- Closes the plastic oil tank of an air-driven lubrication pump and carries everything that hangs in it.
- Datum: centre of the lid, x along the tank, y towards its back.
- Tank: flat seat from x −86 to 86 and y −40 to 46, under a 2 mm cork gasket. M4 threads at x −79, 10 and 79, y ±34; blow moulding lets them wander slightly.
- Parts with their own nuts: pump stud M16×1.5 at (−25, −12), filler neck M25×1.5 at (−60, −16), oil bulkhead M12×1 at (−46, 16).
- Level-switch stem M8×1 at (4, 19), with one lock nut above. Earth screw M4 at (−8.5, 21), with no nut below.
- Load: about 1 kg of parts. Pumping forces stay inside the pump.
- The switch may carry 230 V, so pump, stem and bulkhead must be earthed through the lid.
- Indoors, −5 to 40 °C, mineral oil.
- 1,500 a year, with no money for a press tool.

The lid has to press a gasket evenly, hold five fittings and conduct to earth. A flat plate of mild steel does all three. It is laser cut, so it needs no tool, then drilled, tapped and powder coated.

It measures 170 × 80 mm, which stays 1 mm inside the flat seat at each end. The load is only about 10 N, so the threads decide the thickness: 2 mm gives the M8×1 stem two turns, where 1 mm would give one. Stem and earth screw are tapped straight into the sheet, since neither has a nut underneath.

The three parts with nuts pass through holes 0.5 mm wider than their threads. The six M4 screws get 5 mm holes, which allow 0.5 mm of error in any direction. With the middle pair at x = 10, a lid turned end for end misses those threads by 20 mm.

Threads and earthing seats are masked, because powder coat insulates.

The model, in build123d:

```python
"""Lid."""

from build123d import *

M4 = (4, 0.7)
M8 = (8, 1)
M12 = (12, 1)
M16 = (16, 1.5)
M25 = (25, 1.5)
LID_L, LID_W, LID_T, LID_CORNER = 170, 80, 2, 2
SCREWS = [(x, y) for x in (-79, 10, 79) for y in (-34, 34)]  # the offset middle pair lets the lid on one way only
SCREW_HOLE, HOLE_PLAY = 5, 0.5
PUMP_AT, NECK_AT, STEM_AT, EARTH_AT = (-25, -12), (-60, -16), (4, 19), (-8.5, 21)
BULKHEAD_AT = (-46, 16)
LID_HOLES = [*[(spot, SCREW_HOLE) for spot in SCREWS], (PUMP_AT, M16[0] + HOLE_PLAY), (NECK_AT, M25[0] + HOLE_PLAY), (BULKHEAD_AT, M12[0] + HOLE_PLAY)]
LID_THREADS = [(STEM_AT, M8), (EARTH_AT, M4)]

with BuildPart() as lid:
    with BuildSketch() as blank:
        Rectangle(LID_L, LID_W)
        chamfer(blank.vertices(), LID_CORNER)
    extrude(amount=LID_T)
    for spot, d in LID_HOLES + [(spot, thread[0]) for spot, thread in LID_THREADS]:
        with Locations(spot):
            Hole(d / 2)

result = lid.part
```
